We need 50 a year of a drone's right rear leg, which joins the frame to a foot and stands in mud and water. Measured from the ground under the frame's centre, x to the right as seen from the front, y aft and z up, the frame's flat underside is at z = 332.5 mm, with four M4 bolts on a 51 mm square centred at (122.6, 191.6), its sides turned 40° from the x axis, and a 7 mm screw head hanging in the middle. The foot's flat top is at z = 114 mm and takes M5 screws at x = 225 and 281, y = 139, and a hard landing pushes up on the foot with 294 N.

The foot stands about 130 mm outboard of the arm bolts, so the leg must lean outward while both ends stay level. One strip, laser-cut and bent twice, does this without a joint. I choose 5052-H32 because it takes a cold bend better than 6061-T6. The sheet is 5 mm thick and the inside radius 7 mm.

The top flange spreads under all four arm bolts. A 34 mm hole clears the screw head. The run is 60 mm wide along its bends, 49 mm square across, and drops at 85°, moving outward from x = 116 to 253 within its own plane, so the side load bends it on edge. The sole turns back aft and widens to 76 mm for its two screws.

The lower bend sees 294 N × 28.5 mm = 8.4 N m. That is 34 MPa, about a sixth of yield. The upper bend also takes 40 N m of twist (294 N × 137 mm). All of it passes through the bend before the frame can help. In a strip 40 mm wide that would be 130 MPa of shear, and 5052-H32 yields at about 110 MPa, so the bend would yield in a hard landing. I therefore make the strip 60 mm wide, which brings the shear down to 85 MPa. It still needs a drop test.

The part in CadQuery (millimetres):

```python
"""Rear leg right.

The origin is at the brief's x = 0, y = 137, z = 327.5. Here z is up too, but x and y run the opposite way to the brief's.
"""

import math
import cadquery as cq

CLEAR = {3: 3.4, 4: 4.5, 5: 5.5, 6: 6.6}  # clearance holes by screw size
DIAGONAL, MOTOR_Z, ARM_ANGLE = 1560, 390, 40
SPAN = DIAGONAL / 2 / math.sqrt(2)
TUBE_Z = -30
CLAMP_H = 25
CLAMP_PITCH = 51
SEAT_X = -560
POD_CLAMPS = (-CLAMP_PITCH / 2, CLAMP_PITCH / 2)
MOTOR_BOLTS = [(x, y) for x in POD_CLAMPS for y in POD_CLAMPS]
PLATE_T = 2.5
FLOOR_Z = MOTOR_Z + TUBE_Z - CLAMP_H
BELLY_Z = FLOOR_Z - PLATE_T
LEG_T, LEG_W, LEG_R = 5, 60, 7  # the width keeps the upper bend from yielding in twist
FOOT = (82, 70, 114)
FOOT_X = 253
FOOT_SCREW_X = 28
SOLE = (76, 28)
SOLE_SCREW = 19
REAR_BEND_Y, REAR_SLOPE, REAR_X = 137, 85, (116, FOOT_X)
LEG_PAD_GROW, LEG_PAD_HOLE = 1.3, 34
SIDES = (-1, 1)


def sin(degrees):
    return math.sin(math.radians(degrees))


def cos(degrees):
    return math.cos(math.radians(degrees))


def both_sides(half):
    """A closed outline from its right half."""
    return [*half, *[(-x, y) for x, y in reversed(half)]]


def on_pad(x, y):
    """A point of the arm's seat, seen from the first bend."""
    along = SEAT_X + x
    return (
        SPAN + along * cos(ARM_ANGLE) - y * sin(ARM_ANGLE),
        REAR_BEND_Y - SPAN - along * sin(ARM_ANGLE) - y * cos(ARM_ANGLE),
    )


LEG_DROP = BELLY_Z - FOOT[2] - 2 * (LEG_T + LEG_R)  # of a leg's straight runs
REAR_SHIN = LEG_DROP / sin(REAR_SLOPE)
HEEL_Y, HEEL_Z = REAR_SHIN * cos(REAR_SLOPE), -LEG_R - LEG_DROP  # the lower bend's axis


def leg_pad():
    """The flange under an arm's four bolts, up to the first bend at y = 0."""
    tip = CLAMP_PITCH / 2 * LEG_PAD_GROW
    back, right, left = on_pad(tip, tip), on_pad(tip, -tip), on_pad(-tip, tip)
    start = REAR_X[0]
    return (
        cq.Workplane("XY")
        .polyline([back, right, (start + LEG_W / 2, 0), (start - LEG_W / 2, 0), left])
        .close()
        .extrude(LEG_T)
        .edges("|Z")
        .edges("not >Y")
        .fillet(7)
        .faces(">Z")
        .workplane(origin=(0, 0, 0))
        .pushPoints([on_pad(x, y) for x, y in MOTOR_BOLTS])
        .hole(CLEAR[4])
        .faces(">Z")
        .workplane(origin=(0, 0, 0))
        .pushPoints([on_pad(0, 0)])
        .hole(LEG_PAD_HOLE)
    )


def leg_run():
    start, end = REAR_X
    plane = cq.Plane(
        origin=(0, LEG_R * sin(REAR_SLOPE), LEG_R * (cos(REAR_SLOPE) - 1)),
        xDir=(1, 0, 0),
        normal=(0, sin(REAR_SLOPE), cos(REAR_SLOPE)),
    )
    return (
        cq.Workplane(plane)
        .polyline([
            (start - LEG_W / 2, 0),
            (start + LEG_W / 2, 0),
            (end + LEG_W / 2, REAR_SHIN),
            (end - LEG_W / 2, REAR_SHIN),
        ])
        .close()
        .extrude(LEG_T)
    )


def leg_sole():
    return (
        cq.Workplane("XY", origin=(FOOT_X, HEEL_Y, HEEL_Z - LEG_R - LEG_T))
        .polyline(both_sides([(LEG_W / 2, 0), (SOLE[0] / 2, -10), (SOLE[0] / 2, -SOLE[1])]))
        .close()
        .extrude(LEG_T)
        .edges("|Z")
        .edges("not >Y")
        .fillet(4)
        .faces(">Z")
        .workplane(origin=(FOOT_X, HEEL_Y, 0))
        .pushPoints([(side * FOOT_SCREW_X, -SOLE_SCREW) for side in SIDES])
        .hole(CLEAR[5])
    )


def make_rear_leg_left():
    upper_bend = (
        cq.Workplane("XZ", origin=(REAR_X[0], 0, -LEG_R))
        .moveTo(0, LEG_R + LEG_T / 2)
        .rect(LEG_W, LEG_T)
        .revolve(REAR_SLOPE, (0, 0), (-1, 0))
    )
    lower_bend = (
        cq.Workplane("XZ", origin=(FOOT_X, HEEL_Y, HEEL_Z))
        .moveTo(0, -LEG_R - LEG_T / 2)
        .rect(LEG_W, LEG_T)
        .revolve(180 - REAR_SLOPE, (0, 0), (1, 0))
    )
    return leg_pad().union(upper_bend).union(leg_run()).union(lower_bend).union(leg_sole())


result = make_rear_leg_left().mirror("YZ")
```
